Above the arm roots of a quadcopter frame lies a plate that closes the clamp, gives its screws their threads and runs back as a floor for the video transmitter. With the clamp's middle as datum and y towards the tail, M3 screws arrive from below at the corners of 20 and 30.5 mm squares, standoffs 5 mm across stand on top at (±15.25, 30) and (±11.5, 84.5), the transmitter has M2 holes on a 20 mm square round y = 56 and needs air from below, and leads must pass through and leave at the tail. Each arm pushes its edge up with as much as 170 N in flight, and the 3,000 pieces a year go into frames that are sold to be flown.

Eight threads in thin sheet call for press nuts. Their shanks are 1.5 mm long, so a 2 mm plate takes them whole, with the flange on top where the screws pull it down. The holes are 4.25 mm and keep sharp edges for the knurl.

The plate is 49 mm wide over the arms, to back them beyond their outer screws, and 32 at the waist. Behind, it narrows to 29 for the tail.

Under the transmitter, four triangular vents leave two crossed struts 2.2 mm wide. Leads pass through a window of 11.6 × 16.5 and out by an 8 mm notch in the tail, with a slot for a cable tie on each side.

The plate is 3K twill carbon and epoxy laminate, with its fibres along and across the body; phenolic laminate is cheaper but too weak to fly. An arm's 170 N at the edge, 9.25 mm beyond the outer screw, bends a lobe 15 mm wide, of which the nut's hole leaves 10.75: 170 × 9.25 / (10.75 × 2² / 6) = 219 MPa. Phenolic breaks at 100 to 150, while the carbon laminate bears at least 500 in bending, over twice the need. Carbon conducts, so the transmitter must stand clear of the plate on spacers, and the leads need a sleeve where they pass its edges. Drilling and routing make every opening in one flat job, and the tie slots, 1.6 wide, still admit a 1.5 mm cutter.

CAD program (FreeCAD, mm):

```python
"""Middle plate."""

import math
import FreeCAD as App
import Part
from FreeCAD import Vector

PLATE_T = 2  # 3K twill carbon and epoxy laminate, fibres along x and y; 500 MPa at least in bending
SMALL_R = 1
INSIDE_R = 1.5
CORNER_R = 2
LARGE_R = 3
NUT_HOLE = 4.25
M3_HOLE, M2_HOLE = 3.2, 2.2
POST_SPAN, TAIL_SPAN = 30.5, 23
REAR_POST = (POST_SPAN / 2, 30)
TAIL_POST = (TAIL_SPAN / 2, 84.5)
STACK_LARGE, STACK_SMALL = 30.5, 20  # flight controller patterns 30.5 x 30.5 and 20 x 20, M3
WAIST_X, WAIST_Y = 16, 7.5
CLAMP_X, CLAMP_SHOULDER, CLAMP_HIP = 24.5, 11.5, 15.5
CLAMP_END = (18.5, 22.5)
CENTRE_HOLE = 10
BODY_X = 14.5
TAIL_END = 87.7
TAIL_NOTCH_W, TAIL_NOTCH_AT = 8, 74.5
TIE_SLOT_AT, TIE_SLOT = (5.8, 84.3), (4, 1.6)  # for cable ties
STRUT_W = 2.2
LEAD_WAY_W, LEAD_NOTCH_AT, LEAD_WINDOW = 11.6, -15.3, (25, 41.5)
SPARE_HOLES = [(8.3, -19.5), (8.3, 21)]
MIDDLE_TAPER = (31.5, 36)
VTX_AT, VTX_PATTERN = 56, 20  # video transmitter pattern 20 x 20, M2
VENT_SIZE, VENT_R = 20, 1.8


def pair(*places):
    """Each place on both sides of the centre line."""
    return [(side * x, y) for x, y in places for side in (1, -1)]


def square(size, y=0):
    return pair((size / 2, y - size / 2), (size / 2, y + size / 2))


def rounded(corners):
    """A face within straight edges; each corner is (x, y, radius)."""
    points = [Vector(x, y, 0) for x, y, _ in corners]
    arcs = []
    for i, (_, _, radius) in enumerate(corners):
        corner = points[i]
        back = (points[i - 1] - corner).normalize()
        ahead = (points[(i + 1) % len(points)] - corner).normalize()
        half = back.getAngle(ahead) / 2
        reach = radius / math.tan(half)
        middle = corner + (back + ahead).normalize() * (radius / math.sin(half) - radius)
        arcs.append((corner + back * reach, middle, corner + ahead * reach))
    edges = []
    for i, arc in enumerate(arcs):
        edges.append(Part.LineSegment(arcs[i - 1][2], arc[0]).toShape())
        edges.append(Part.Arc(*arc).toShape())
    return Part.Face(Part.Wire(edges))


def mirrored(half):
    """The corners of one side, followed by those of the other."""
    return half + [(-x, y, r) for x, y, r in reversed(half) if x]


def tail_corners():
    half = TAIL_NOTCH_W / 2
    return [(BODY_X, TAIL_END, LARGE_R), (half, TAIL_END, SMALL_R), (half, TAIL_NOTCH_AT, LARGE_R)]


def lobe_corners(way):
    """The lobe of a clamp plate over one arm, from the waist outward."""
    return [(CLAMP_X, way * CLAMP_SHOULDER, CORNER_R), (CLAMP_X, way * CLAMP_HIP, CORNER_R), (CLAMP_END[0], way * CLAMP_END[1], LARGE_R)]


def slot(length, width):
    """A slot along y, centred on the origin."""
    r, y = width / 2, (length - width) / 2
    return Part.Face(Part.Wire([
        Part.LineSegment(Vector(r, -y, 0), Vector(r, y, 0)).toShape(),
        Part.Arc(Vector(r, y, 0), Vector(0, y + r, 0), Vector(-r, y, 0)).toShape(),
        Part.LineSegment(Vector(-r, y, 0), Vector(-r, -y, 0)).toShape(),
        Part.Arc(Vector(-r, -y, 0), Vector(0, -y - r, 0), Vector(r, -y, 0)).toShape(),
    ]))


def holes(diameter, places):
    return [Part.makeCylinder(diameter / 2, PLATE_T + 2, Vector(x, y, -1)) for x, y in places]


up = Vector(0, 0, PLATE_T)
way, apex = LEAD_WAY_W / 2, STRUT_W / math.sqrt(2)
vent = rounded([(apex, 0, VENT_R), (VENT_SIZE / 2, apex - VENT_SIZE / 2, VENT_R), (VENT_SIZE / 2, VENT_SIZE / 2 - apex, VENT_R)]).extrude(up)
plate = rounded(mirrored(
    [(way, LEAD_NOTCH_AT, INSIDE_R), (way, -CLAMP_END[1], CORNER_R)] + lobe_corners(-1)[::-1]
    + [(WAIST_X, -WAIST_Y, LARGE_R), (WAIST_X, WAIST_Y, LARGE_R)] + lobe_corners(1)
    + [(CLAMP_END[0], MIDDLE_TAPER[0], LARGE_R), (BODY_X, MIDDLE_TAPER[1], LARGE_R)] + tail_corners())).extrude(up)

cuts = [rounded(mirrored([(way, LEAD_WINDOW[0], SMALL_R), (way, LEAD_WINDOW[1], SMALL_R)])).extrude(up)]
for angle in (0, 90, 180, 270):
    cuts.append(vent.rotated(Vector(0, 0, 0), Vector(0, 0, 1), angle).translated(Vector(0, VTX_AT, 0)))
for x, y in pair(TIE_SLOT_AT):
    cuts.append(slot(*TIE_SLOT).extrude(up).translated(Vector(x, y, 0)))
cuts += holes(CENTRE_HOLE, [(0, 0)])
cuts += holes(NUT_HOLE, square(STACK_SMALL) + square(STACK_LARGE))
cuts += holes(M3_HOLE, pair(REAR_POST, TAIL_POST))
cuts += holes(M2_HOLE, square(VTX_PATTERN, VTX_AT) + pair(*SPARE_HOLES))

result = plate.cut(cuts)
Part.show(result)
```
